The coil goes round a seized M10 nut, 18.5 mm across its corners, and heats it red by induction with 154 A at about 50 kHz. The nut may lie at the bottom of a pocket 80 mm deep and 50 mm wide.

All positions are from the nose face and axis of the tool that holds it. Two sockets, 4.5 mm across, lie 17.5 mm either side of the axis and end 44 mm behind the face. Clamp bolts press each leg against the socket's inner wall. The sockets accept 3 to 4 mm stock. Insulating sleeving 0.35 mm thick is threaded over everything from 3 mm ahead of the nose. Users replace worn coils by hand. One goes out with each tool, 10,000 a year.

High-frequency current stays in the outer 0.29 mm of copper, so resistance falls with the girth of the wire. I take the thickest the sockets accept, 4 mm; 3 mm would lose a third more. Soft ETP copper bends in one run and needs no joints.

The turns have a centre radius of 12.4, which leaves a 20.1 mm bore inside the sleeving, 0.8 clear of the nut's corners. Just over three turns at a pitch of 5.2 keep sleeved neighbours 0.5 apart.

They start 98 mm ahead of the nose and end at 119, so the nose stays well outside an 80 mm pocket. The legs are 34.5 apart between centres, which is where the clamps press 4 mm wire, and 39 over the sleeving. The bends where the legs meet the turns have an inner radius of 4 mm, one wire diameter. Both ends have a 0.5 chamfer to find the sockets.

The model, in FreeCAD:

```python
"""Work coil."""

import math
import FreeCAD as App
import Part
from FreeCAD import Vector

SOCKET_Y = 17.5
TERMINAL_X = -20
SOCKET_D = 4.5
SOCKET_DEPTH = 24
WIRE_D = 4
COIL_R = 12.4
COIL_PITCH = 5.2
COIL_TURNS = 3.5
COIL_X = 100
BEND_R = 6
LEG_CHAMFER = 0.5
LEG_Y = SOCKET_Y - (SOCKET_D - WIRE_D) / 2  # the bolts press the legs against the inner walls of the sockets
LEG_END = TERMINAL_X - SOCKET_DEPTH
COIL_LEAD_IN = math.degrees(math.acos(COIL_R / LEG_Y))
COIL_WRAP = 360 * COIL_TURNS - 2 * COIL_LEAD_IN


def bent_line(start, corner, end):
    """Two lines at a right angle, with a bend of BEND_R between them."""
    u = (start - corner).normalize()
    v = (end - corner).normalize()
    p1 = corner + u * BEND_R
    p2 = corner + v * BEND_R
    middle = corner + (u + v) * (BEND_R * (1 - math.sqrt(0.5)))
    return [
        Part.LineSegment(start, p1).toShape(),
        Part.Arc(p1, middle, p2).toShape(),
        Part.LineSegment(p2, end).toShape(),
    ]


def coil_path(start):
    """From x = start along one leg, round the turns, and back along the other leg."""
    rise = COIL_PITCH * COIL_WRAP / 360
    turns = Part.makeHelix(COIL_PITCH, rise, COIL_R)
    along_x = App.Rotation(Vector(0, 1, 0), Vector(0, 0, 1), Vector(1, 0, 0))
    turns.Placement = App.Placement(
        Vector(COIL_X, 0, 0), along_x * App.Rotation(Vector(0, 0, 1), COIL_LEAD_IN)
    )
    turns_start = turns.Edges[0].Vertexes[0].Point
    turns_end = turns.Edges[-1].Vertexes[-1].Point
    leg_in = bent_line(Vector(start, LEG_Y, 0), Vector(COIL_X, LEG_Y, 0), turns_start)
    leg_out = bent_line(turns_end, Vector(COIL_X + rise, -LEG_Y, 0), Vector(start, -LEG_Y, 0))
    return Part.Wire(leg_in + turns.Edges + leg_out)


profile = Part.Wire(Part.Circle(Vector(LEG_END, LEG_Y, 0), Vector(1, 0, 0), WIRE_D / 2).toShape())
coil = coil_path(LEG_END).makePipeShell([profile], True, False)
leg_ends = [e for e in coil.Edges if e.CenterOfMass.x < LEG_END + 1]
coil = coil.makeChamfer(LEG_CHAMFER, leg_ends)

result = coil
Part.show(result)
```
